- Forms the top, sloping operator panel and front wall of a machine's control cabinet.
- Datum: y = 0 at the machine's lift axis, front negative; z = 0 on the steel deck; x from the cabinet's middle. All in mm.
- Side sheets stand with their inner faces at x = ±173 and are welded on. Their upper edge is level at z 832 from y -220 to -530, then falls at 20° to the front at y -950.
- A rear wall is welded on at y -220.
- Below z 650, doors and side panels fold in round the front corners as far as x = ±148.
- The deck has M5 threads at x -90 and 110, y -932.
- It carries a touchscreen (case 290 x 228, body 260 x 198, M4 inserts at 276 x 214), five buttons, two acknowledge buttons, two 52 mm lamps and a 64 mm square main switch, all but the screen with 22 mm necks.
- Indoor use; 300 a year.

Top, slope and front are one strip, so one laser-cut sheet of 2 mm DC01 with three bends does the work. There is no seam on the side that the operator sees and wipes. The strip is 346 mm wide and fits between the side sheets. A 30 mm lip at the foot turns inward under the cabinet and takes the two deck screws.

The slope is 447 mm long. The screen's cut-out, 262 x 200 mm, is centred 249 mm down it, and the five buttons follow in a row at 404 mm, 55 mm apart. A hand on the buttons therefore does not cover the screen. Lamps and acknowledge buttons sit on the level top, and the main switch is on the front wall at z 560. All ten devices use the same 22.5 mm hole.

Below z 650 the front wall narrows to 288 mm, which leaves 4 mm to the folded edges of door and panel on each side.

CAD program (CadQuery, mm):

```python
"""Console skin."""

from math import radians, tan
import cadquery as cq

CLEAR = {2: 2.4, 2.5: 2.9, 3: 3.4, 4: 4.5, 5: 5.5, 6: 6.6, 8: 9, 10: 11, 12: 13.5}  # ISO 273, medium
PANEL_HOLE = 22.5
SHEET, BEND_R = 2, 2
CAB_W = 350
CAB_H = 832
CAB_FRONT = -950
SEAM_Z = 650
SLOPE_Y, SLOPE = -530, 20
BAND_L = 440
WALL_W = 288
LIP = 30
CAB_SIDE, CAB_IN = CAB_W / 2, CAB_W / 2 - SHEET
SCREEN_CUT = (262, 200)
SCREEN_R = 3
SCREEN_AT = -249
SCREEN_SCREWS = [(x, SCREEN_AT + y) for x in (-138, 138) for y in (-107, 107)]
BUTTON_AT, BUTTON_X = -404, (-110, -55, 0, 55, 110)
LAMPS = [(x, -363) for x in (-108, 108)]
ACKNOWLEDGE = [(x, -436) for x in (-108, 108)]
ISOLATOR_Z = 560
LIP_SCREW_X = (-90, 110)

SLOPE_AT = cq.Plane(cq.Location((0, SLOPE_Y, CAB_H), (1, 0, 0), SLOPE))
SLOPE_END = CAB_H - (SLOPE_Y - CAB_FRONT) * tan(radians(SLOPE))

# The bends, outside and inside the sheet, as (y, z)
outer = [(SLOPE_Y, CAB_H), (CAB_FRONT, SLOPE_END), (CAB_FRONT, 0)]
inner = [
    (SLOPE_Y + SHEET * tan(radians(SLOPE / 2)), CAB_H - SHEET),
    (CAB_FRONT + SHEET, SLOPE_END - SHEET * tan(radians((90 - SLOPE) / 2))),
    (CAB_FRONT + SHEET, SHEET),
]

# Bent sheet
skin = (
    cq.Workplane("YZ")
    .polyline([
        (-BAND_L / 2, CAB_H),
        *outer,
        (CAB_FRONT + LIP, 0),
        (CAB_FRONT + LIP, SHEET),
        *inner[::-1],
        (-BAND_L / 2, CAB_H - SHEET),
    ])
    .close()
    .extrude(CAB_IN, both=True)
)
for corners, radius in ((inner, BEND_R), (outer, BEND_R + SHEET)):
    for y, z in corners:
        skin = skin.edges(cq.selectors.NearestToPointSelector((0, y, z))).fillet(radius)

# Narrowed for the doors
notch_w = CAB_SIDE - WALL_W / 2
skin = skin.cut(
    cq.Workplane("XY")
    .pushPoints([(side * (WALL_W / 2 + notch_w / 2), CAB_FRONT) for side in (-1, 1)])
    .rect(notch_w, 2 * (LIP + 1))
    .extrude(SEAM_Z)
)

# Screen and its screws
skin = skin.cut(
    cq.Workplane(SLOPE_AT)
    .center(0, SCREEN_AT)
    .rect(SCREEN_CUT[0] - 2 * SCREEN_R, SCREEN_CUT[1] - 2 * SCREEN_R)
    .offset2D(SCREEN_R)
    .extrude(-SHEET)
)
skin = skin.cut(
    cq.Workplane(SLOPE_AT).pushPoints(SCREEN_SCREWS).circle(CLEAR[4] / 2).extrude(-SHEET)
)

# Buttons, lamps and isolator
skin = skin.cut(
    cq.Workplane(SLOPE_AT)
    .pushPoints([(x, BUTTON_AT) for x in BUTTON_X])
    .circle(PANEL_HOLE / 2)
    .extrude(-SHEET)
)
skin = skin.cut(
    cq.Workplane("XY", origin=(0, 0, CAB_H))
    .pushPoints(LAMPS + ACKNOWLEDGE)
    .circle(PANEL_HOLE / 2)
    .extrude(-SHEET)
)
skin = skin.cut(
    cq.Workplane("XZ", origin=(0, CAB_FRONT, ISOLATOR_Z)).circle(PANEL_HOLE / 2).extrude(-SHEET)
)

# Lip screws
skin = skin.cut(
    cq.Workplane("XY")
    .pushPoints([(x, CAB_FRONT + 18) for x in LIP_SCREW_X])
    .circle(CLEAR[5] / 2)
    .extrude(SHEET)
)

result = skin
```
